One piece carries a model-aircraft servo's last wheel and the spline for its horn. Heights are from its underside.

- Foot: a fixed post 4.8 mm across and 2.2 high, with a shoulder at 0.
- Sensor shaft: 3.0 mm, with a flat 1.0 from its axis, ending at 6.0; to be turned without play.
- Drive: 10 teeth, module 0.6, 25 degrees, shift +0.2, at 10.5 mm centres, heights 0 to 5.9. Above these, a 14.6 mm wheel turns on the same axis.
- Ball bearing: bore 6.0, inner ring 7.0, heights 9.5 to 12.5; it slides on from above.
- Case top at 13.4. The horn needs 23 teeth, 5.9 across, and a 2.6 mm thread-forming screw.
- Fixed stops, from height 6.9 up, reach in to 5.0 mm from the axis and limit travel to 90 degrees each way.
- Stall: 0.54 N m, with 36 N sideways at 16.1. Damp air; 50,000 a year.

Moulding wheel, shaft and spline together in acetal leaves no joint to slip. The 25-tooth wheel carries 0.54 / 0.0075 = 72 N, so its face is 5.5 mm wide. Recesses on both sides leave a 2.1 mm web and even out the wall.

The spline is the narrowest section: 5.35 mm at its roots round a 2.1 mm screw hole. At 0.54 N m it sees about 18 MPa in shear.

The shaft is 5.98 mm where the bearing slides on, and the spline above is smaller, so the bearing passes over it. The shoulder under the bearing is 6.9 mm across, too wide to pass the 14.6 mm wheel. It is therefore kept only on the side that never faces that wheel.

On that side too is the stop lug, 2.6 mm wide and 6.6 mm in radius, which overlaps the stops by 1.6 mm.

In the sensor's socket, two small ribs press on the flat and take up the play.

The model, in build123d:

```python
"""Output gear."""

from math import acos, cos, pi, radians, sin, tan
from build123d import *

DRAFT = 0.5
LEAN = tan(radians(DRAFT))
LEAD_IN, ROOT_R = 0.3, 0.3  # chamfer of bores, and radius of inside corners
STAGE_1 = (9, 51, 0.3, 0.45, 20)
STAGE_2 = (10, 50, 0.3, 0.3, 25)
STAGE_3 = (9, 31, 0.45, 0.25, 25)
STAGE_4 = (10, 25, 0.6, 0.2, 25)
BACKLASH = {STAGE_1: 0.07, STAGE_2: 0.06, STAGE_3: 0.04, STAGE_4: 0.04}  # taken off the wheels, least where the horn feels it
FACE_1 = 0.9
FACE_2 = 1.5
FACE_4 = 5.5
GEAR_GAP, END_FLOAT = 0.4, 0.2  # between wheels that overlap; a gear that rises by its float still clears the next
GEAR_1_Z = 20.0
GEAR_2_Z = GEAR_1_Z + FACE_1 + GEAR_GAP
GEAR_3_Z = GEAR_2_Z + FACE_2 + GEAR_GAP  # the output gear's underside as well
RIM_4_D = 10.0
HUB_4_D = 6.8
RECESS = 1.7
GATE_SINK_D, GATE_SINK_ANGLE = 2.5, 118  # each gear is fed all round its bore; this countersink takes the gate off, under the face
SPLINE_TEETH, SPLINE_D, SPLINE_ROOT, SPLINE_TOP, SPLINE_CHAMFER = 23, 5.9, 5.35, 40.3, 0.3
HORN_HOLE_D, HORN_SINK_D, SPLINE_DISH_D, SPLINE_DISH = 2.1, 3.3, 4.2, 0.1
LUG_W, LUG_R, LUG_TOP = 2.6, 6.6, 31.9
ABUTMENT_D, ABUTMENT_X = 6.9, 1.5  # the bearing's shoulder, on the side that never faces the 14.6 mm wheel
JOURNAL_D = 4.8
JOURNAL_L = 2.6
JOURNAL_PLAY = 0.08
BEARING_BORE = 6.0
BEARING_W = 3.0
BEARING_Z = 32.7
BEARING_SLIP = 0.02
OUTPUT_SHAFT_D = BEARING_BORE - BEARING_SLIP
POT_SHAFT_D = 3.0
POT_FLAT = 1.0
POT_SHAFT_TOP = 29.2
KEY_RIB_R, KEY_RIB_PITCH, KEY_NIP, KEY_RELIEF = 0.3, 1.6, 0.05, 0.15  # two crush ribs on the flat
SOCKET_TOP = POT_SHAFT_TOP + GEAR_GAP + END_FLOAT
UP = (Align.CENTER, Align.CENTER, Align.MIN)
DOWN = (Align.CENTER, Align.CENTER, Align.MAX)


def polar(radius, angle):
    return radius * cos(angle), radius * sin(angle)


def involute_gear(teeth, module, shift, pressure_angle, backlash, z):
    """Spur gear outline with round roots and a tooth on +x."""
    angle = radians(pressure_angle)
    pitch_r = module * teeth / 2
    base_r, tip_r, root_r = pitch_r * cos(angle), pitch_r + module * (1 + shift), pitch_r - module * (1.25 - shift)
    foot_r = root_r + 0.25 * module

    def half_tooth(radius):
        roll = acos(min(base_r / radius, 1))
        return (pi / 2 + 2 * shift * tan(angle) - backlash / module) / teeth + tan(angle) - angle - tan(roll) + roll

    radii = [foot_r + (tip_r - foot_r) * k / 5 for k in range(6)]
    with BuildLine() as tooth:
        rising = Spline([polar(r, -half_tooth(r)) for r in radii])
        falling = Spline([polar(r, half_tooth(r)) for r in reversed(radii)])
        ThreePointArc(rising @ 1, (tip_r, 0), falling @ 0)
        ThreePointArc(falling @ 1, polar(root_r, pi / teeth), polar(foot_r, 2 * pi / teeth - half_tooth(foot_r)))
    with BuildSketch(Plane.XY.offset(z)) as outline:
        make_face([Rot(Z=360 * k / teeth) * edge for k in range(teeth) for edge in tooth.edges()])
    return outline.sketch


def wheel_outline(stage, z):
    _, teeth, module, shift, pressure_angle = stage
    return involute_gear(teeth, module, -shift, pressure_angle, BACKLASH[stage], z)


def flatted(z, flat=POT_FLAT):
    """Section of the potentiometer's flatted shaft."""
    with BuildSketch(Plane.XY.offset(z)) as section:
        Circle(POT_SHAFT_D / 2)
        with Locations((flat, 0)):
            Rectangle(POT_SHAFT_D, 2 * POT_SHAFT_D, align=(Align.MIN, Align.CENTER), mode=Mode.SUBTRACT)
    return section.sketch


def mouth(d, align=UP):
    """Lead-in chamfer of a hole that runs up, or down, from the current place."""
    wide, narrow = d / 2 + LEAD_IN, d / 2
    Cone(*((wide, narrow) if align == UP else (narrow, wide)), LEAD_IN, align=align, mode=Mode.SUBTRACT)


def gate_sink(z, align=DOWN, d=GATE_SINK_D):
    """The countersink that runs down, or up, from the gated end of a bore."""
    with Locations((0, 0, z)):
        Cone(*((d / 2, 0) if align == UP else (0, d / 2)), d / 2 / tan(radians(GATE_SINK_ANGLE / 2)), align=align, mode=Mode.SUBTRACT)


shoulder, top = BEARING_Z - GEAR_3_Z, SPLINE_TOP - GEAR_3_Z
foot_d = OUTPUT_SHAFT_D + 2 * (shoulder - FACE_4) * LEAN
with BuildPart() as spline:
    with BuildSketch(Plane.XY.offset(shoulder + BEARING_W)):
        step = 2 * pi / SPLINE_TEETH
        tooth = ((SPLINE_ROOT, -0.4), (SPLINE_D, -0.12), (SPLINE_D, 0.12), (SPLINE_ROOT, 0.4))
        Polygon([polar(d / 2, (k + part) * step) for k in range(SPLINE_TEETH) for d, part in tooth], align=None)
    extrude(amount=top - shoulder - BEARING_W)
    with Locations((0, 0, top)):  # lead-in for the horn
        Cone(SPLINE_D / 2 - SPLINE_CHAMFER + top, SPLINE_D / 2 - SPLINE_CHAMFER, top, align=DOWN, mode=Mode.INTERSECT)
with BuildPart() as gear:
    extrude(wheel_outline(STAGE_4, 0), amount=FACE_4)
    for z, hub_d, floor in ((0, HUB_4_D, -1), (FACE_4 - RECESS, foot_d, 0)):  # cored on both sides of the web
        with BuildSketch(Plane.XY.offset(z)):
            Circle(RIM_4_D / 2)
            Circle(hub_d / 2, mode=Mode.SUBTRACT)
        extrude(amount=RECESS, mode=Mode.SUBTRACT)
        fillet(gear.edges(Select.LAST).group_by(Axis.Z)[floor], ROOT_R)
    with Locations((0, 0, FACE_4)):
        Cone(foot_d / 2, OUTPUT_SHAFT_D / 2, shoulder - FACE_4, align=UP)
        Cone(foot_d / 2 + ROOT_R, foot_d / 2, RECESS, align=DOWN)
    with Locations((0, 0, shoulder)):
        Cylinder(OUTPUT_SHAFT_D / 2, BEARING_W, align=UP)
    with BuildSketch(Plane.XY.offset(FACE_4 - RECESS)):  # the bearing's shoulder
        Circle(ABUTMENT_D / 2)
        with Locations((ABUTMENT_X, 0)):
            Rectangle(ABUTMENT_D, ABUTMENT_D + 1, align=(Align.MIN, Align.CENTER), mode=Mode.INTERSECT)
    extrude(amount=shoulder - END_FLOAT - FACE_4 + RECESS, taper=DRAFT)
    with Locations((0, 0, FACE_4 - RECESS)):  # stop lug
        Box(LUG_R, LUG_W, RECESS, align=(Align.MIN, Align.CENTER, Align.MIN))
    with BuildSketch(Plane.XY.offset(FACE_4)):
        Rectangle(LUG_R, LUG_W, align=(Align.MIN, Align.CENTER))
    extrude(amount=LUG_TOP - GEAR_3_Z - FACE_4, taper=DRAFT)
    add(spline.part)
    with Locations((0, 0, top)):
        Cylinder(SPLINE_DISH_D / 2, SPLINE_DISH, align=DOWN, mode=Mode.SUBTRACT)
        depth = SPLINE_TOP - SOCKET_TOP  # the horn screw's hole runs through to the socket
        Cone((HORN_HOLE_D + depth * LEAN) / 2, (HORN_HOLE_D - depth * LEAN) / 2, depth, align=DOWN, mode=Mode.SUBTRACT)
    gate_sink(top - SPLINE_DISH, DOWN, HORN_SINK_D)
    Cylinder((JOURNAL_D + JOURNAL_PLAY) / 2, JOURNAL_L, align=UP, mode=Mode.SUBTRACT)  # runs on the fixed post
    mouth(JOURNAL_D + JOURNAL_PLAY)
    with BuildSketch(Plane.XY.offset(JOURNAL_L)):  # socket for the potentiometer's shaft, without play
        add(flatted(0, POT_FLAT + KEY_RELIEF))
        with Locations((POT_FLAT - KEY_NIP + KEY_RIB_R, 0)), GridLocations(0, KEY_RIB_PITCH, 1, 2):
            Circle(KEY_RIB_R, mode=Mode.SUBTRACT)
    extrude(amount=SOCKET_TOP - GEAR_3_Z - JOURNAL_L, mode=Mode.SUBTRACT)

result = gear.part
```
